A foot-mounted motor hangs its fan wheel from a vertical shaft, and this upright holds the motor by its feet above a round base plate. With the shaft axis and the plate's top as datums, the feet's face is 133.35 mm from the axis and takes four M10 bolts, 215.9 mm apart across and 77.4 and 255.2 mm up; a ledge on the motor's side sets the motor's height before the bolts are tightened, two side walls stand with their inner faces 168 mm from the axis, two ribs support the back, and the base plate's nearest bolts, with 20 mm washers, lie 155.6 mm behind the axis and 155.6 to each side. Motor and wheel weigh 65 kg, starting torque is 35 N m, the shaft turns at 3,450 rpm in oily workshop air, and 120 are built yearly.

The motor must settle on its ledge before it is clamped, so its bolts pass upright slots, 11 mm wide and 100 long, instead of round holes. Height then comes from the ledge alone, and no hole has to match the feet's height exactly.

The weight acts 133 mm from the face: 65 x 9.81 x 0.133 = 85 N m. Across the slots the 6 mm plate alone would see 85,000 / (283 x 6² / 6) = 50 MPa. It is strong enough, but a flat plate would sway with the running motor, so it relies on the ribs and side walls for stiffness.

The lowest 55 mm are 336 mm wide, so that both edges meet the side walls and can be welded to them. Above that the plate narrows to 305 mm. Its back face lies 139.35 mm from the axis, 6 mm clear of the nearest washers.

It is a flat piece of mild steel, laser cut with its slots and painted with the welded base. The free top corners are rounded to 8 mm for hands.

The part in CadQuery (millimetres):

```python
"""Motor shelf, drawn flat: x runs across from the shaft axis, y up from the base plate's top, z from the feet's face away from the motor.

Constants that end in _Z or _TOP are heights above the floor.
"""

import cadquery as cq

HAND_R = 8
SCROLL_Z = 1932
SCROLL_H = 270
SCROLL_TOP = SCROLL_Z + SCROLL_H
FLANGE_GAP = 2.5
FOOT_ACROSS = 215.9
MOUNT_T, SHELF_W, SHELF_TOP, SHELF_FLARE = 6, 305, 2533, (55, 80)
MOUNT_Z = SCROLL_TOP + FLANGE_GAP + MOUNT_T
SLOT_L, SLOT_W, SLOT_Z = 100, 11, (2301, 2472)
CHEEK_X = 168
SIDES = (-1, 1)

x, h = SHELF_W / 2, SHELF_TOP - MOUNT_Z
half = [(CHEEK_X, 0), (CHEEK_X, SHELF_FLARE[0]), (x, SHELF_FLARE[1]), (x, h)]

result = (
    cq.Workplane("XY")
    .polyline(half + [(-u, v) for u, v in half[::-1]])
    .close()
    .extrude(MOUNT_T)
    .edges("|Z and >Y")
    .fillet(HAND_R)
    .faces(">Z")
    .workplane(origin=(0, 0, 0))
    .pushPoints([(s * FOOT_ACROSS / 2, z - MOUNT_Z) for s in SIDES for z in SLOT_Z])
    .slot2D(SLOT_L, SLOT_W, 90)
    .cutThruAll()
)
```
